A robot's position encoders live on two lithium cells while the controller is off. The cells sit on a circuit board behind the connector panel, and a technician changes them from outside.

Datum: the middle of the panel's window.

- Closes a window 116 mm wide and 80 high in a 4 mm steel panel, to IP40.
- Carries the board, 110 x 74 mm, on four M3 pillars at (±50, ±32); board and cells come out with it.
- Keep clear of socket flanges from 56 mm below, and of screw heads from 49 mm above.
- Must be earthed to the panel although both are coated.
- Indoor use; 200 a year.

It is a cover with a board hung on it, so a flat piece of 3 mm S235, laser cut, tumbled and powder coated, does the job without a bend.

At 152 x 92 mm it overlaps the window by 18 mm at the sides and 6 mm above and below. The wide sides make room for four M4 screws at (±68, ±32), 10 mm outside the window's edge. The narrow overlap puts the edges 46 mm from the middle, 3 mm short of the screw heads above and 10 mm short of the sockets below.

Four 3.4 mm holes take the board's pillar screws from outside. With the door off, the whole board is in the technician's hand.

Serrated washers under the M4 heads cut through the coat and earth the door. Its corners are rounded to 6 mm.

The part in CadQuery (millimetres):

```python
"""Battery door."""

import cadquery as cq

CLEAR = {3: 3.4, 4: 4.5}
PLATE = 3

BOARD = (110, 74, 1.6)
DOOR_HOLES = tuple((u, v) for u in (-68, 68) for v in (-32, 32))
BOARD_HOLES = tuple((u * (BOARD[0] / 2 - 5), v * (BOARD[1] / 2 - 5)) for u in (-1, 1) for v in (-1, 1))

result = (
    cq.Workplane("XY")
    .box(152, 92, PLATE, centered=(True, True, False))
    .edges("|Z")
    .fillet(6)
    .faces(">Z")
    .workplane(origin=(0, 0, 0))
    .pushPoints(DOOR_HOLES)
    .hole(CLEAR[4])
    .pushPoints(BOARD_HOLES)
    .hole(CLEAR[3])
)
```
